Rear half of a toy robot's hollow left arm, with its fist; 60,000 a year. The styled outside is supplied.

Datum: shoulder axis at the torso's face; x outward, y forward, z up. The halves meet at y = 0.
- Torso: a 2 mm wall with a 14.3 mm bore; the arm turns in it by hand and must not pull out. The torso closes round the arm from front and back.
- An O-ring 14 x 1.5, centred at x = -4.7 in a 16.5 mm seat, brakes the arm with about 90 mN m.
- The front half has bosses for 2.2 x 8 screws, with 3.8 mm spigots 1 mm long, at (x, z) = (12.6, 9.6), (35.6, -39.5), (19.3, -42), (24.8, -94.5).
- A shoulder pad covers the outside beyond x = 12 at z = 15, 17 at z = 4 and 25 at z = -14. A forearm insert covers the inside up to x = 24, from z = -45 to -67.
- Each hangs on a 1.5 mm tongue at the seam with a 2.4 mm hole: (12.5, -2) and (28.5, -56).
- In front of each tongue the front half has a post, from 0.85 mm ahead of the seam, with a 2.4 mm hole in line with the tongue's.

The torso closes round the arm, so the pivot can be moulded on: half of a 14 mm stub, hollow to 10.6 mm. Behind the wall it has an 18.5 mm flange, far too wide for the 14.3 mm bore, with 0.2 mm of play. Next comes a 2 mm groove for the O-ring, closed by a 16 mm lip that the ring can be rolled over.

It is injection moulded in ABS, which is tough enough for a child's handling and takes the sculpted lines. Walls are 1.5 mm and drafted along y, so the mould simply opens front to back.

The screw heads sit in wells and bear 2.5 mm behind the seam, which leaves 5.5 mm of each screw beyond it. Sockets round the holes take the front half's spigots and line up the seam.

Pad and insert need no screws. A 2.3 mm pin passes through each tongue and 2.5 mm past the seam, and a post behind it leaves the tongue 0.1 mm of room.

The part in CadQuery (millimetres):

```python
"""Left arm back. The numbers below run outward along +x; the last step mirrors the piece, so that the finished one runs outward along -x."""

import math
import cadquery as cq

WALL = 1.5
DRAFT = 1.2
RIB_DRAFT = 0.6
POST_DRAFT = 0.8
GAP = 0.1  # between mouldings that lie side by side
LEAD_IN = 0.3  # chamfer of the stub's flange
CLEAR_D, WELL_D = 2.4, 4.6
TUBE_D, SPIGOT_D, SPIGOT_L = 7, 3.8, 1
SCREW_SEAT = SPIGOT_L + WALL  # the head bears this far behind the seam
STUB_D = 14
STUB_BORE = 10.6
STUB_END_PLAY = 0.2
RING_GROOVE = 2
RING_LIP = 1
SHOULDER_TILT, SHOULDER_AT = 27, (19.4, 0, 0)  # the armour's rows run out and up along this line
SHOULDER = ((-12.6, -5.5, 11, 9, 9, 2.2), (-9, -3.3, 19, 15.5, 15.5, 2.3), (-3, -1, 23.7, 19.3, 19.3, 2.4), (3, 1, 25, 19, 19, 2.4), (9, 2.2, 24.4, 17.8, 17.8, 2.4), (14, 2.6, 22.4, 15.3, 15.3, 2.4), (17, 2.6, 19, 12, 12, 2.3))
PAD = ((-4, 1, 25.6, 19.3, 19.3, 2.4), (3, 1.5, 25.1, 18.7, 18.7, 2.4), (8, 2.3, 24, 17.3, 17.3, 2.4), (12.5, 3.3, 21, 14.6, 14.6, 2.3), (16, 5.5, 15, 10.5, 10.5, 2.2), (18.3, 7, 6.5, 4.8, 4.8, 2), (18.7, 7, 2, 1.5, 1.5, 2))
PAD_RIM = ((20.3, 30), (19.5, 23), (14, 18.9), (12, 16.6), (12, 14.2), (15.3, 12.7), (16.6, 10), (16.7, 4), (17.6, -2), (19.6, -6.5), (23, -10.7), (25, -14.3), (28, -16.5), (35, -17.3), (50, -14.5))
LIP_W = 2.2
PAD_POST, INSERT_POST, POST_D, POST_PIN = (12.5, -2), (28.5, -56), 3.6, 2.4
ARM_RING_D, ARM_RING_L, ARM_FLANGE_D, COLLAR_WALL = 27, 12.5, 18.5, 2
UPPER_ARM = ((-38, 24.6, 9, 9, 9, 2.3), (-28, 24, 10.7, 10.8, 10.8, 2.3), (-22, 23.7, 12.7, 12.5, 12.5, 2.3), (-14, 23, 14.5, 14, 14, 2.3), (-6, 21, 13, 13, 13, 2.3))
FOREARM = ((-79, 26.2, 8.6, 8.6, 8.6, 2.3), (-71, 26.3, 10, 10, 10, 2.4), (-65, 26.6, 11.5, 11.7, 11.7, 2.4), (-58, 27.6, 13.4, 13.5, 13.5, 2.5), (-48, 28, 14.2, 14.5, 14.5, 2.6), (-37, 27.6, 13.7, 14, 14, 2.6),
           (-32.5, 27.6, 12.8, 13.2, 13.2, 2.6), (-30.5, 27.4, 10.5, 11, 11, 2.5))
CUFF = ((-75.5, 26.2, 10.7, 10.7, 10.7, 2.3), (-74, 26.2, 11.5, 11.5, 11.5, 2.3), (-69.7, 26.2, 11.5, 11.5, 11.5, 2.3), (-68.2, 26.2, 10.9, 10.9, 10.9, 2.3))
FIST = ((-102.5, 24.5, 3.5, 12, 5, 2.2), (-99, 24.7, 9, 14.5, 10, 2.2), (-94, 25.8, 14.5, 15, 16, 2.3), (-88, 26.3, 17, 15, 20.5, 2.4), (-81, 26.2, 14.7, 13.5, 19, 2.4), (-76.5, 26.2, 11.5, 10.5, 12.5, 2.3), (-74.8, 26.2, 9.3, 9, 9.5, 2.3))
ARM_SCREWS = ((12.6, 9.6), (35.6, -39.5), (19.3, -42), (24.8, -94.5))
ELBOW = ((-48, 30, 3.5, 13.3, 6, 2.4), (-40, 29.5, 8, 15.2, 7, 2.7), (-32, 29, 7.5, 14.6, 7, 2.7), (-28, 29, 4.8, 13.3, 6, 2.5), (-26.3, 29, 2.5, 11.5, 5, 2.3))
INSERT_RIM = ((5, -45.5), (16, -47.7), (21.5, -50.8), (24.2, -56), (24.4, -66.6), (5, -67.2))
FOREARM_RIBS, FOREARM_RIB_X = (-49, -52.4, -55.8), (28.2, 35.6)
FOREARM_FRAME, WRIST_LINES = (26.4, 37.4, -58, -46.4), (30.3, 33.7)
FOREARM_OVAL = (-55, 8, 9.5)  # z, half length along y, half height
UPPER_RIBS, UPPER_RIB_X = (-17.5, -20.5, -23.5), (13.5, 19)
CUFF_STUDS = (20.5, 31.5)
HAND_PLATE = ((25, -78), (35, -78), (40.5, -88), (35, -94.5), (28.5, -91), (22, -86.5), (24.8, -83))
FINGER_LINES = (((9.5, -81.4), (15, -83.5), (19, -87)), ((8, -88), (14.5, -91), (18.5, -94)))
sin, cos, tan = (lambda a, f=f: f(math.radians(a)) for f in (math.sin, math.cos, math.tan))
SHOULDER_REACH = COLLAR_WALL + 0.02 + STUB_END_PLAY
ARMOUR = cq.Location(cq.Plane(SHOULDER_AT, xDir=(sin(SHOULDER_TILT), 0, -cos(SHOULDER_TILT)), normal=(cos(SHOULDER_TILT), 0, sin(SHOULDER_TILT))))


def running(steps):
    """The way covered before each step and after the last."""
    run = [0]
    for step in steps:
        run.append(run[-1] + step)
    return run


def passed(run, s):
    """How many marks of the way lie at or before s."""
    return sum(mark <= s for mark in run)


def smooth(rows, count=160):
    """Close rows on curves that pass through the given ones and never overshoot them."""
    steps = [math.dist(a[:5], b[:5]) for a, b in zip(rows, rows[1:])]
    rates = [[(v - u) / h for u, v in zip(a, b)] for a, b, h in zip(rows, rows[1:], steps)]
    slopes = [rates[0], *([2 * p * q / (p + q) if p * q > 0 else 0 for p, q in zip(a, b)] for a, b in zip(rates, rates[1:])), rates[-1]]
    run, out = running(steps), []
    for i in range(count + 1):
        s = run[-1] * i / count
        k = min(passed(run, s), len(steps)) - 1
        t, h = (s - run[k]) / steps[k], steps[k]
        out.append([(1 + 2 * t) * (1 - t) ** 2 * a + t * (1 - t) ** 2 * h * p + t * t * (3 - 2 * t) * b + t * t * (t - 1) * h * q for a, b, p, q in zip(rows[k], rows[k + 1], slopes[k], slopes[k + 1])])
    return out


def spaced(points, count, sizes):
    """count + 1 points at even steps along a line of close ones; their first `sizes` numbers measure the way."""
    run, out = running(math.dist(a[:sizes], b[:sizes]) for a, b in zip(points, points[1:])), []
    for i in range(count + 1):
        s = run[-1] * i / count
        k = min(passed(run, s), len(points) - 1) - 1
        out.append([u + (v - u) * (s - run[k]) / (run[k + 1] - run[k]) for u, v in zip(points[k], points[k + 1])])
    return out


def inset(rows, wall):
    """The rows of the surface that lies `wall` further in."""
    out, low, high = [], rows[0][0] + wall, rows[-1][0] - wall
    for k, row in enumerate(rows):
        a, b = rows[max(k - 1, 0)], rows[min(k + 1, len(rows) - 1)]
        leans = [math.atan2(b[i] - a[i], b[0] - a[0]) for i in (2, 3, 4)]
        z = row[0] + wall * (2 * math.sin(leans[0]) + math.sin(leans[1]) + math.sin(leans[2])) / 4
        if not out or z > out[-1][0]:
            out.append([z, row[1], *(row[i] - wall * math.cos(lean) for i, lean in zip((2, 3, 4), leans)), row[5]])
    if wall < 0:
        return out
    level = lambda z: next([u + (v - u) * (z - a[0]) / (b[0] - a[0]) for u, v in zip(a, b)] for a, b in zip(out, out[1:]) if b[0] >= z)
    return [level(low), *(row for row in out if low + 0.01 < row[0] < high - 0.01), level(high)]


def arch(row, past, lean, tilt):
    """Half of a section: from `past` the parting plane round the back."""
    z, x, half, back, _, full = row
    reach, fine = back + past, []
    for k in range(201):
        c, s = math.cos(k * math.pi / 200), abs(math.sin(k * math.pi / 200)) ** (2 / full) * (0 < k < 200)
        fine.append((x + (half - min(lean, 0.3 * half / reach) * (reach * s - past)) * math.copysign(abs(c) ** (2 / full), c), reach * s - past))
    points = [cq.Vector(u, -v, z - tilt * v) for u, v in spaced(fine, 10, 2)]
    ways = [cq.Vector(-lean, -way, -way * tilt).normalized() * (points[1] - points[0]).Length for way in (1, -1)]
    return cq.Edge.makeSpline(points, tangents=ways, parameters=list(range(11)), scale=False)


def body(rows, wall=0.0, past=1.0):
    """The smooth, drafted back half of a solid through rows, which runs `past` the parting plane. With wall, what lies so far inside it."""
    close = inset(smooth(rows), wall) if wall else smooth(rows)
    count, wires = min(2 * len(rows), 20), []
    for k, row in enumerate(spaced(close, count, 5)):
        edge = arch(row, past + wall / (2 if wall > 0 else 4), 1.5 * tan(DRAFT), tan(DRAFT) * (2 * k / count - 1))
        wires.append(cq.Wire.assembleEdges([edge, cq.Edge.makeLine(edge.endPoint(), edge.startPoint())]))
    return cq.Solid.makeLoft(wires)


def chain(bodies, wall=0.0):
    """The halves of bodies that overlap, each a little further past the parting plane."""
    return [body(rows, wall, 1 + 0.11 * k) for k, rows in enumerate(bodies)]


def anticlockwise(points):
    return list(points if sum(a[0] * b[1] - b[0] * a[1] for a, b in zip(points, [*points[1:], points[0]])) > 0 else points[::-1])


def grown(points, by):
    """The outline with every side moved outward."""
    points, out = [cq.Vector(*p) for p in anticlockwise(points)], []
    for a, b, c in zip([points[-1], *points], points, [*points[1:], points[0]]):
        m, n = (cq.Vector(d.y, -d.x).normalized() for d in (b - a, c - b))
        out.append((b + (m + n) * (by / (1 + m.dot(n)))).toTuple()[:2])
    return out


def stroke(points, width=0.8):
    """The outline of a band along a curve through the points."""
    line = cq.Edge.makeSpline([cq.Vector(*p) for p in points])
    left, right = (cq.Edge.makeSpline([line.positionAt(k / 8) + line.tangentAt(k / 8).cross(cq.Vector(0, 0, way * width / 2)) for k in range(9)]) for way in (-1, 1))
    return cq.Wire.assembleEdges([left, cq.Edge.makeLine(left.endPoint(), right.endPoint()), right, cq.Edge.makeLine(right.startPoint(), left.startPoint())])


def prism(points, start, end):
    """The outline, true at start, narrowing toward end along y by the draft."""
    near = [cq.Vector(u, start, v) for u, v in anticlockwise(points)]
    far = [cq.Vector(u, end, v) for u, v in grown(points, -abs(end - start) * tan(RIB_DRAFT))]
    rims = [near, far, *([a, b, c, d] for a, b, c, d in zip(near, near[1:] + near[:1], far[1:] + far[:1], far))]
    faces = [cq.Face.makeFromWires(cq.Wire.makePolygon(rim, close=True)) for rim in rims]
    return cq.Solid.makeSolid(cq.Shell.makeShell(faces))


def post(at, d, start, end):
    """A round post along y, of diameter d at start, widening toward end by the draft."""
    length = abs(end - start)
    plane = cq.Plane((at[0], start, at[1]), xDir=(1, 0, 1.3), normal=(0, end - start, 0))
    return cq.Solid.makeCone(d / 2, d / 2 + length * tan(POST_DRAFT), length).moved(cq.Location(plane))


def turned(profile):
    """A profile of (place along x, radius) revolved."""
    return cq.Workplane("XY").polyline(profile).close().revolve(360, (0, 0, 0), (1, 0, 0)).val()


def behind(start):
    """The plane that lies `start` behind the seam and looks backward."""
    return cq.Workplane("XZ", origin=(0, -start, 0))


def raised(rows, height, ornaments):
    """Ornaments that stand proud of a half body."""
    return ornaments.intersect(body(rows, -height))


def sunk(rows, depth, ornaments):
    """Lines and panels to be cut into a half body."""
    return ornaments.cut(body(rows, depth))


def side_relief(rows, height, ovals):
    """Ovals (z, half length, half height) that stand proud of a half body's outer side, across its seam."""
    relief = cq.Workplane("YZ", origin=(30, 0, 0))
    for z, long, high in ovals:
        relief = relief.moveTo(0, z).ellipse(long, high)
    return relief.extrude(20).intersect(body(rows, -height, 0.8))


def stub(reach, flange_d):
    """A pivot stub that reaches through a wall: a flange with a lead-in keeps it there, and beyond that a low, chamfered lip closes the groove for its O-ring."""
    face, r, rim = -reach, STUB_D / 2, flange_d / 2
    slope, back, lip = (rim - r) * tan(2), face - WALL, face - WALL - RING_GROOVE
    return turned([(1, 0), (1, r), (face, r), (face - slope, rim - LEAD_IN), (face - slope - LEAD_IN, rim), (back + slope, rim), (back, r),
                   (lip, r), (lip - 0.05, r + RING_LIP), (lip - 0.6, r + RING_LIP), (lip - 1.2, r + 0.4), (lip - 1.3, STUB_BORE / 2 - 1), (lip - 1.3, 0)])


def arm_ring(inside):
    r, lip = ARM_RING_D / 2 - inside, STUB_D / 2 - 1.5 * inside
    return turned([(inside, 0), (inside, lip), (inside + (r - 0.8 - lip) * tan(2), r - 0.8), (inside + 1, r), (ARM_RING_L + inside / 2, r), (ARM_RING_L + inside / 2, 0)])


def arm_bodies(wall=0.0):
    return [body(SHOULDER, wall, 1.6).moved(ARMOUR), *chain((UPPER_ARM, FOREARM, FIST, ELBOW), wall), arm_ring(wall)]


hangers = (PAD_POST, INSERT_POST)
pad_side = [*PAD_RIM, (60, 30)]  # the outline of all that lies beyond the pad's rim

first, *others = arm_bodies()
shell = cq.Workplane(obj=first)
for solid in others:
    shell = shell.union(solid)

# the lip round the pad
shell = shell.union(body(SHOULDER, -0.7, 1.6).moved(ARMOUR).intersect(prism(grown(pad_side, LIP_W + 0.1), 0.3, -30)))
# blunts the lip's lower edge
blunt = cq.Workplane(origin=(12, 0, 6)).box(28, 50, 14, centered=(False, True, False)).cut(body(PAD, -1.4, 4))
shell = shell.cut(blunt.val().moved(ARMOUR))
shell = shell.union(body(CUFF, 0, 1.45))

# ribs and studs
upper_ribs = (
    behind(2)
    .pushPoints([(sum(UPPER_RIB_X) / 2, z) for z in UPPER_RIBS])
    .rect(UPPER_RIB_X[1] - UPPER_RIB_X[0], 1.6)
    .extrude(60)
    .edges("|Y")
    .fillet(0.6)
)
shell = shell.union(raised(UPPER_ARM, 0.6, upper_ribs))
studs = behind(3).pushPoints([(x, -71.8) for x in CUFF_STUDS]).circle(1.3).extrude(60)
shell = shell.union(raised(CUFF, 0.6, studs))
forearm_ribs = (
    behind(3)
    .pushPoints([(sum(FOREARM_RIB_X) / 2, z) for z in FOREARM_RIBS])
    .rect(FOREARM_RIB_X[1] - FOREARM_RIB_X[0], 1.8)
    .extrude(60)
    .edges("|Y")
    .fillet(0.6)
)
shell = shell.union(raised(FOREARM, 0.6, forearm_ribs))

# ovals on the outer side
z, long, high = FOREARM_OVAL
shell = shell.union(side_relief(FOREARM, 0.5, [(z, long, high)]))
shell = shell.union(side_relief(FOREARM, 1, [(z + rise, long - 2 - abs(rise) / 4, 1) for rise in (-4, 0, 4)]))
shell = shell.union(side_relief(UPPER_ARM, 0.7, [(rib, 5, 0.9) for rib in UPPER_RIBS[1:]]))

# fingers and the plate on the hand
fingers = behind(2).placeSketch(*[cq.Sketch().face(stroke(line, 1)) for line in FINGER_LINES]).extrude(60)
shell = shell.cut(sunk(FIST, 0.45, fingers))
plate = cq.Sketch().polygon([*HAND_PLATE, HAND_PLATE[0]]).vertices().fillet(0.6)
shell = shell.union(raised(FIST, 0.6, behind(2).placeSketch(plate).extrude(60)))

# the frame on the forearm and the lines below it
x0, x1, z0, z1 = FOREARM_FRAME
middle = behind(2).center((x0 + x1) / 2, (z0 + z1) / 2)
frame = middle.rect(x1 - x0, z1 - z0).extrude(60, combine=False).edges("|Y").fillet(1.5)
middle = behind(2).center((x0 + x1) / 2, (z0 + z1) / 2)
frame = frame.cut(middle.rect(x1 - x0 - 1.6, z1 - z0 - 1.6).extrude(60).edges("|Y").fillet(0.7))
shell = shell.cut(sunk(FOREARM, 0.35, frame))
lines = behind(2).pushPoints([(x, (z0 - 1 - 65.5) / 2) for x in WRIST_LINES]).rect(0.8, z0 - 1 + 65.5).extrude(60)
shell = shell.cut(sunk(FOREARM, 0.35, lines))

shell = shell.union(stub(SHOULDER_REACH, ARM_FLANGE_D))

# the room inside, less the screw wells and the posts that stand in it
first, *others = arm_bodies(WALL)
room = first.fuse(*others, turned([(-9, 0), (-9, STUB_BORE / 2), (4, STUB_BORE / 2), (4, 0)]))
wells = [post(at, TUBE_D - 0.1, 4, -40) for at in ARM_SCREWS]
standing = [post(at, POST_D, -(WALL / 2 + GAP), -30) for at in hangers]
shell = shell.cut(cq.Workplane(obj=room.cut(*wells, *standing)))

# the other half, and the openings that the pad and the insert close
shell = shell.cut(cq.Workplane().box(400, 60, 400, centered=(True, False, True)))
for points in (pad_side, INSERT_RIM):
    shell = shell.cut(prism(points, 3, -24))

# the well for a screw's head, its hole, and the socket for the spigot
profile = [(1, 0), (1, SPIGOT_D / 2 + GAP), (-SPIGOT_L, (SPIGOT_D + GAP / 2) / 2), (-SPIGOT_L, CLEAR_D / 2), (-SCREW_SEAT, CLEAR_D / 2), (-SCREW_SEAT, WELL_D / 2), (-40, WELL_D / 2 + 37.5 * tan(POST_DRAFT + 0.1)), (-40, 0)]
seat = cq.Workplane("ZY").polyline([(-r, w) for w, r in profile]).close().revolve(360, (0, 0, 0), (0, 1, 0))
for x, z in ARM_SCREWS:
    shell = shell.cut(seat.translate((x, 0, z)))

# pins that hold the pad and the insert
shell = shell.union(behind(-2.5).pushPoints(hangers).circle((POST_PIN - GAP) / 2).extrude(2.5 + WALL))

result = shell.mirror("YZ")
```
